Four flaps, drawn in by laces, hold the limb in a prosthetic socket. This one stands behind the calf, on bare or sweaty skin with a 6 mm foam liner between, cut through at the flap's openings. Datum: the socket's axis, z = 0 at the flap's screws, angles from the flap's middle.

- Cradle rim: radius 52, top at z = 6.5. M3 threads at 0 and ±40.5 degrees. Between them, two grooves 2.2 deep, z = -1.2 to 2, 31 degrees long, centred at ±20.25.
- Limb: its back lies 40 from the axis, from z = 21 to 113.
- Laces: two runs of 1.2 mm steel rope, each pulling about 38 N, pass together at radius 50: at z = 33 and ±35.7 degrees, z = 67.5 and ±26.6, z = 110 and ±24.3.
- Neighbouring flaps start at ±45 degrees.

Heel strike leans the limb back with up to 44 N m. Push-off leans it forward with up to 130 N m (1154 N on the ball of the foot, 113 in front of the axis), which all four flaps and the cradle share, and pulls this flap upward. The flap must bend by hand-wound lace and let the skin breathe. 100 a year.

A flap that bends with the lace at every fitting has to be soft, so I mould it in TPU, already in its worn curve. From z = 8 to 36 it comes in from radius 52 to 45. With the liner that puts the foam at 39, a squeeze of about 1 mm on the limb.

The field is 2.8 thick with a raised bead round the edge. Diamond openings, about 10 x 14 on the inside, let air through. They flare by 20 degrees and lean halfway to the mould's pull, so even those far from the middle draw.

Six raised guides lead the laces. Their 2.5 mm holes take both ropes side by side, and are drilled afterwards because they cross the pull, like the outer screw holes.

Two ribs hook into the rim's grooves. Their upper faces bear when the flap is pulled upward, and so relieve the three screws.

The price of softness is strength: whether the laced flap holds 44 N m backward, and its share of 130 N m forward, without stretching too far has to be tested.

The part in CadQuery (millimetres):

```python
"""Rear flap."""

from math import cos, degrees, hypot, radians, sin, tan
import cadquery as cq

CLEARANCE_HOLE = {3: 3.4, 4: 4.5, 5: 5.5}  # ISO 273, medium
CRADLE_R = 52
ROOT_SCREW_ANGLES = (-40.5, 0, 40.5)
ROOT_RIB_ANGLES = (ROOT_SCREW_ANGLES[0] / 2, ROOT_SCREW_ANGLES[-1] / 2)
ROOT_RIB_H, ROOT_RIB_T, ROOT_RIB_Z, ROOT_RIB_ARC = 3, 2, 0.5, 29  # between the screws, ribs hook into the rim and share the pull
FLAP_T, FLAP_BEAD, FLAP_BEAD_W, FLAP_BORDER, FLAP_HALF_ANGLE = 2.8, 0.8, 2, 4, 44.7
FLAP_BOTTOM, FLAP_TOP, EAR_R = -2, 115.5, 4.5
FLAP_BEND = (8, 36)  # between these heights the lace draws a flap in from the rim; it is moulded so
FLAP_R = 45  # inside, above the bend
WIDE_EDGE = [(6, FLAP_HALF_ANGLE), (12, 41), (20, 38.5), (39, 36), (58, 32), (75, 27.5), (88, 24.3), (102, 23.3), (FLAP_TOP, 23)]  # height, half angle
LATTICE_ROWS, LATTICE_FIRST, LATTICE_RISE, LATTICE_ANGLE = 9, 9, 11.75, 18
DIAMOND_W, DIAMOND_H, DIAMOND_R = 11, 16.5, 1.8  # on the inside
FLARE = 20  # of openings and guides; their axes lean halfway from the radius to the mould's pull, so that they draw
LATTICE_SPAN = (3, FLAP_TOP - 4)
GUIDE_Z = {"low": 33, "mid": 67.5, "top": 110}
GUIDE_ANGLE = {"low": 31, "mid": 23, "top": 21}
GUIDE_R, GUIDE_LIFT, GUIDE_HOLE = 2.9, 2.3, 2.5  # the hole takes two laces side by side


def between(table, at):
    """The value of a table of (place, value) at that place."""
    k = min(max(sum(row[0] <= at for row in table) - 1, 0), len(table) - 2)
    (a, u), (b, v) = table[k], table[k + 1]
    return u + (v - u) * min(max((at - a) / (b - a), 0), 1)


def polar(r, angle, z=0.0):
    return cq.Vector(r * cos(radians(angle)), r * sin(radians(angle)), z)


def radial(r, angle, z):
    """A plane that faces outward from the socket's axis; its y points up."""
    return cq.Plane(polar(r, angle, z), polar(1, angle + 90), polar(1, angle))


def root_rib(angle):
    """The rib on the flap's root at this angle, with z = 0 at the screws."""
    return (
        cq.Workplane("XZ")
        .moveTo(CRADLE_R, ROOT_RIB_Z)
        .rect(2 * ROOT_RIB_T, ROOT_RIB_H)
        .revolve(ROOT_RIB_ARC, (0, 0, 0), (0, 1, 0))
        .rotate((0, 0, 0), (0, 0, 1), angle - ROOT_RIB_ARC / 2)
    )


def flap_radius(z):
    """Inside radius at a height: two equal arcs lead from the rim to the limb."""
    (low, high), step = FLAP_BEND, CRADLE_R - FLAP_R
    t = min(max((z - low) / (high - low), 0), 1)
    return CRADLE_R - step * (2 * t * t if t < 0.5 else 1 - 2 * (1 - t) ** 2)


def flap_spread(z):
    """The rear flap has the front one's outline, and spans a wider angle where it is drawn in."""
    return CRADLE_R / flap_radius(z)


def flap_edge(z, side, inset=0.0):
    """The angle of a flap's edge at a height; side is 1 or -1."""
    return side * (between(WIDE_EDGE, z) - degrees(inset / CRADLE_R)) * flap_spread(z)


def flap_sector(depth, half_angle=FLAP_HALF_ANGLE, over=10):
    """All that lies between the axis and the surface that is depth outside a flap's inner face."""
    (low, high), top = FLAP_BEND, FLAP_TOP + over
    at = [(flap_radius(z) + depth, z) for z in (-over, low, (low + high) / 2, high, top)]
    return (
        cq.Workplane("XZ")
        .moveTo(0, -over)
        .lineTo(*at[0])
        .lineTo(*at[1])
        .tangentArcPoint(at[2], relative=False)
        .tangentArcPoint(at[3], relative=False)
        .lineTo(*at[4])
        .lineTo(0, top)
        .close()
        .revolve(2 * half_angle, (0, 0, 0), (0, 1, 0))
        .rotate((0, 0, 0), (0, 0, 1), -half_angle)
    )


def flap_outline(inset, bottom, top):
    """A flap's outline as a solid whose flanks point at the axis."""
    heights = [z for z, _ in WIDE_EDGE[:-1]] + [top]
    sections = []
    for x in (25, 65):
        left, right = ([cq.Vector(x, x * tan(radians(flap_edge(z, side, inset))), z) for z in heights] for side in (-1, 1))
        foot = [right[0], cq.Vector(x, right[0].y, bottom), cq.Vector(x, left[0].y, bottom), left[0]]
        sections.append(
            cq.Wire.assembleEdges(
                [
                    cq.Edge.makeSpline(left),
                    cq.Edge.makeLine(left[-1], right[-1]),
                    cq.Edge.makeSpline(right),
                    *(cq.Edge.makeLine(a, b) for a, b in zip(foot, foot[1:])),
                ]
            )
        )
    return cq.Workplane(obj=cq.Solid.makeLoft(sections, True))


def clip(polygon, a, b):
    """The part of a convex polygon that lies left of the line from a to b."""
    side = [(b[0] - a[0]) * (y - a[1]) - (b[1] - a[1]) * (x - a[0]) for x, y in polygon]
    kept = []
    for p, q, u, v in zip(polygon, polygon[1:] + polygon[:1], side, side[1:] + side[:1]):
        kept += [p] * (u >= 0) + [tuple(s + (t - s) * u / (u - v) for s, t in zip(p, q))] if u * v < 0 else [p] * (u >= 0)
    return [p for p, q in zip(kept, kept[1:] + kept[:1]) if hypot(p[0] - q[0], p[1] - q[1]) > 0.6]


def diamonds():
    """The openings of a flap: (angle, height, corners). The corners, in mm about that place on the inner face, are the centres of the rounds."""
    shrink = 1 - DIAMOND_R * hypot(DIAMOND_W, DIAMOND_H) / (DIAMOND_W * DIAMOND_H / 2)
    w, h = shrink * DIAMOND_W / 2, shrink * DIAMOND_H / 2
    found = []
    for row in range(LATTICE_ROWS):
        z = LATTICE_FIRST + row * LATTICE_RISE
        scale = radians(flap_radius(z))
        for column in range(-3, 4):
            angle = (column + row % 2 / 2) * LATTICE_ANGLE * flap_spread(z)
            floor = LATTICE_SPAN[0] + (EAR_R / 2 if column == row == 0 else 0)
            corners = [(0, -h), (w, 0), (0, h), (-w, 0)]
            corners = clip(corners, (0, floor + DIAMOND_R - z), (1, floor + DIAMOND_R - z))
            corners = clip(corners, (1, LATTICE_SPAN[1] - DIAMOND_R - z), (0, LATTICE_SPAN[1] - DIAMOND_R - z))
            for side in (1, -1):
                ends = [((flap_edge(z + dz, side, FLAP_BORDER + DIAMOND_R) - angle) * scale, dz) for dz in (-side * h, side * h)]
                corners = clip(corners, *ends)
            area = sum(p[0] * q[1] - p[1] * q[0] for p, q in zip(corners, corners[1:] + corners[:1])) / 2
            if area > 3:
                found.append((angle, z, corners))
    return found


def leaning(r, angle, z):
    """A plane at that place which faces halfway between the radius and +x, the mould's pull."""
    return cq.Plane(polar(r, angle, z), polar(1, angle / 2 + 90), polar(1, angle / 2))


def diamond_cutter(angle, z, corners):
    """One opening, which flares outward."""
    points = [(u * cos(radians(angle / 2)), v) for u, v in corners]
    sections = [
        cq.Workplane(leaning(flap_radius(z), angle, z))
        .workplane(offset=height)
        .polyline(points)
        .close()
        .offset2D(DIAMOND_R + height * tan(radians(FLARE)), "arc")
        .val()
        for height in (-4, 8)
    ]
    return cq.Solid.makeLoft(sections, True)


def guide_places():
    """The middles of the lace guides' holes: radius, angle, height."""
    return [
        (flap_radius(z) + FLAP_T + GUIDE_LIFT, side * GUIDE_ANGLE[level] * flap_spread(z), z)
        for level, z in GUIDE_Z.items()
        for side in (1, -1)
    ]


def make_guide():
    """A round knob on a flared foot, about the middle of its hole."""
    foot = FLAP_T + GUIDE_LIFT + 3
    start, middle = ((GUIDE_R * cos(radians(a)), GUIDE_R * sin(radians(a))) for a in (FLARE, (FLARE + 90) / 2))
    return (
        cq.Workplane("XZ")
        .moveTo(0, -foot)
        .lineTo(GUIDE_R / cos(radians(FLARE)) + foot * tan(radians(FLARE)), -foot)
        .lineTo(*start)
        .threePointArc(middle, (0, GUIDE_R))
        .close()
        .revolve(360, (0, 0, 0), (0, 1, 0))
    )


def flap_blank():
    """A flap with its bead, ears, lattice and guides, before its inner face is cut."""
    screws = [radial(CRADLE_R, angle, 0) for angle in ROOT_SCREW_ANGLES]
    blank = flap_outline(0, FLAP_BOTTOM, FLAP_TOP)
    for screw in screws:
        blank = blank.union(cq.Workplane(screw).circle(EAR_R).extrude(6, both=True))

    # the field lies lower than the bead round the edge
    field = flap_outline(FLAP_BEAD_W, -2 * EAR_R, FLAP_TOP - FLAP_BEAD_W).cut(flap_sector(FLAP_T, 60))
    for screw in screws:
        field = field.cut(cq.Workplane(screw).circle(EAR_R - 0.6).extrude(7, both=True))
    blank = blank.cut(field)

    blank = blank.cut(cq.Workplane("XY").newObject([diamond_cutter(*place) for place in diamonds()]))
    blank = blank.intersect(flap_sector(FLAP_T + FLAP_BEAD))

    guide = make_guide().val()
    for place in guide_places():
        blank = blank.union(cq.Workplane(obj=guide.moved(leaning(*place).location)))
    return blank


def flap_inside(half_angle=55, over=10):
    """All that lies within a flap's inner face and its ribs."""
    inside = flap_sector(0, half_angle, over)
    for angle in ROOT_RIB_ANGLES:
        inside = inside.cut(root_rib(angle))
    return inside


def flap_holes():
    """Drilled after moulding, as they cross the pull, all but the middle screw's, which lies along it: (plane at the mouth, diameter, depth). The screws' holes, then the laces'."""
    screws = [(radial(CRADLE_R + FLAP_T + FLAP_BEAD, angle, 0), CLEARANCE_HOLE[3], FLAP_T + FLAP_BEAD + 1) for angle in ROOT_SCREW_ANGLES]
    eyes = [
        cq.Plane(polar(r, angle, z) + polar(GUIDE_R + 2, angle + 90), cq.Vector(0, 0, 1), polar(1, angle + 90))
        for r, angle, z in guide_places()
    ]
    return screws + [(eye, GUIDE_HOLE, 2 * (GUIDE_R + 2)) for eye in eyes]


def flap():
    piece = flap_blank().cut(flap_inside())
    for mouth, d, depth in flap_holes():
        piece = piece.cut(cq.Workplane(mouth).workplane(offset=1).circle(d / 2).extrude(-(depth + 1)))
    return piece


result = flap()
```
